In a delta-connected transformer, a link joins the top of one 10 kV coil to the bottom of the next. This part is its upper piece, from the first coil's terminal lead to the corner where the link turns down. Datum: a point on the lead's axis; x runs along the row of coils, y toward them, z up.

- The lead is an upright copper rod of 16 mm diameter.
- The corner is at x −275, y 94.3, z −14 mm. From there a copper tube, 12 mm outside and 6 mm inside, hangs straight down.
- Both joints are permanent and carry the full current: 33.3 A, 40 A in peaks, 554 A for 2 s in a fault.
- The hanging tube with its insulation puts up to 5 N on the corner. The core hums at 100 Hz.
- Insulating tape is wound over the finished link.
- 600 a year.

The arm is a straight piece of copper tube, 12 mm outside with a 6 mm bore, like the tube it meets, so the two faces match all round at the corner.

Current does not set the size: 33.3 A / 85 mm² is 0.4 A/mm². The arm has to hold itself and the hanging tube without a prop. At the lead, 5 N × 283 mm / 159 mm³ gives 9 MPa from the hanging tube, little even for copper softened by welding. A solid rod would weigh a third more and be only 7% stiffer.

One end is cut to a saddle of 8 mm radius that fits round the lead, and the weld runs along a close seam. The other end is mitred at about 44° from square, half the turn into the hanging tube. The corner thus needs no fitting, and the tape can follow it at one diameter.

The copper stays bare, as the tape covers it.

CAD program (OpenSCAD, mm):

```openscad
// Short link arm, drawn upright: z runs along it to the corner, and the brief's datum lies at z = -5.

$fn = 96;

CHANNEL_W = 70;
WEB_Y = 130;
TIP_Y = WEB_Y + CHANNEL_W;
PLATE_T = 6.35;
PITCH = 550;
SEAT_Y = TIP_Y + PLATE_T;
STANDOFF_L = 130;
HV_PAD_T = 4.76;
HV_PAD_Y = -(SEAT_Y + STANDOFF_L);
LEAD_D = 16;
FLAT_T = 0.4;
LEAD_Y = HV_PAD_Y - HV_PAD_T - FLAT_T * LEAD_D / 2;
LINK_D = 12;
LINK_BORE = 6;
SADDLE_TIP = 5;
SADDLE_Z = 964;
LINK_TOP_Z = 950;
LINK_Y = -250;  // axis of the hanging tube
DOWN = [0, 0, -1];
REAR = [0, 1, 0];
eps = 0.01;

function unit(v) = v / norm(v);

// The arm runs from its saddle on the terminal lead to the top of the drop.
lead = [0, LEAD_Y, SADDLE_Z];
corner = [-PITCH / 2, LINK_Y, LINK_TOP_Z];
arm_l = norm(corner - lead) - SADDLE_TIP;

// The arm's own axes, with z along it.
z_dir = unit(corner - lead);
x_dir = unit(cross(z_dir, REAR));
y_dir = cross(z_dir, x_dir);

// A direction in the arm's own coordinates.
function in_arm(v) = [v * x_dir, v * y_dir, v * z_dir];

// Turns z to the given way.
module facing(way) {
    rotate([0, acos(way[2] / norm(way)), atan2(way[1], way[0])])
        children();
}

module tube(radii, length) {
    difference() {
        cylinder(r = radii[1], h = length);
        translate([0, 0, -eps])
            cylinder(r = radii[0], h = length + 2 * eps);
    }
}

difference() {
    tube([LINK_BORE / 2, LINK_D / 2], arm_l + LINK_D);

    // mitre at the corner, halfway between the arm and the drop
    translate([0, 0, arm_l])
        facing(in_arm(z_dir + DOWN))
            translate([-2 * LINK_D, -2 * LINK_D, 0])
                cube([4 * LINK_D, 4 * LINK_D, 2 * LINK_D]);

    // saddle for the terminal lead
    translate([0, 0, -SADDLE_TIP])
        facing(in_arm(DOWN))
            cylinder(d = LEAD_D, h = 2 * LINK_D, center = true);
}
```
